This plate is the deck of a tracked undercarriage's welded centre frame. A small crane or lift of 2500 kg is bolted down on it.

Sizes are in mm from the centre line (x) and the rear bolt pair (y, forward).
- Machine's foot: 370 x 793, from y = -37. Eight M12 bolts from above at x = ±171, y = 0, 210, 420 and 742.
- Hose opening: 154 x 200, centred at y = 585.
- Below: two sleeve boxes, 370 wide, at y = -41 to 93 and 295 to 429. Their 8 mm roofs are cut out 14 wide for the tips of the bolts at y = 0 and 420.
- Side plates stand against both long edges, y = -50 to 438.
- Two ribs, 8 thick, x = ±135 to ±143, y = 429 to 719.
- Valve blocks within x = ±113, y = 114 to 274 rise 7.4 above the plate's underside and are serviced from above.
- 24.5 kN down through the bolts. Outdoors. 100 a year.

The deck has to spread 24.5 kN into sleeves, side plates and ribs, and its front bolts hang 313 mm ahead of the front sleeve. I cut it from 12 mm S355 by laser, since it is flat and gets welded in. The eight holes are then drilled, countersunk and tapped. Below the 1.5 mm countersink, 10.5 mm of M12 thread is left, so no nuts are needed.

The outline is the foot's own 370 x 793 mm. At the rear it stops 4 mm short of the sleeve's edge, which leaves a ledge for the weld.

The valves need an opening between the sleeves. I make it 300 x 404 mm and let it run on over both sleeve roofs, which close the frame there anyway. That saves 300 x 202 x 12 mm of steel, or 5.7 kg. Strips 35 mm wide stay at the sides for the bolts. The hose window stays between the ribs.

CAD program (FreeCAD, mm):

```python
"""Top plate. z = 0 is its underside; y = 0 is the second bolt pair, 210 ahead of the rear pair that the brief measures from."""

import FreeCAD as App
import Part
from FreeCAD import Vector

SIDES = (1, -1)  # right, left
SLEEVE_L = 370
TOP_T, TOP_REAR, TOP_FRONT, TOP_CORNER_R = 12, -247, 546, 10
BAY_W, BAY_REAR, BAY_FRONT, BAY_R = 300, -210, 194, 8
WINDOW_W, WINDOW_L, WINDOW_Y, WINDOW_R = 154, 200, 375, 10
HOST_M = 12
HOST_SINK = 15
HOST_X = 171
HOST_YS = (-210, 0, 210, 532)


def rounded_block(width, rear, front, radius):
    block = Part.makeBox(width, front - rear, TOP_T, Vector(-width / 2, rear, 0))
    corners = [e for e in block.Edges if e.BoundBox.ZLength > TOP_T / 2]
    return block.makeFillet(radius, corners)


plate = rounded_block(SLEEVE_L, TOP_REAR, TOP_FRONT, TOP_CORNER_R)
plate = plate.cut(rounded_block(BAY_W, BAY_REAR, BAY_FRONT, BAY_R))
plate = plate.cut(rounded_block(WINDOW_W, WINDOW_Y - WINDOW_L / 2, WINDOW_Y + WINDOW_L / 2, WINDOW_R))

sink_depth = (HOST_SINK - HOST_M) / 2  # 90 degree countersink
for s in SIDES:
    for y in HOST_YS:
        plate = plate.cut(Part.makeCylinder(HOST_M / 2, TOP_T, Vector(s * HOST_X, y, 0)))
        plate = plate.cut(
            Part.makeCone(HOST_M / 2, HOST_SINK / 2, sink_depth, Vector(s * HOST_X, y, TOP_T - sink_depth))
        )

result = plate.removeSplitter()
Part.show(result)
```
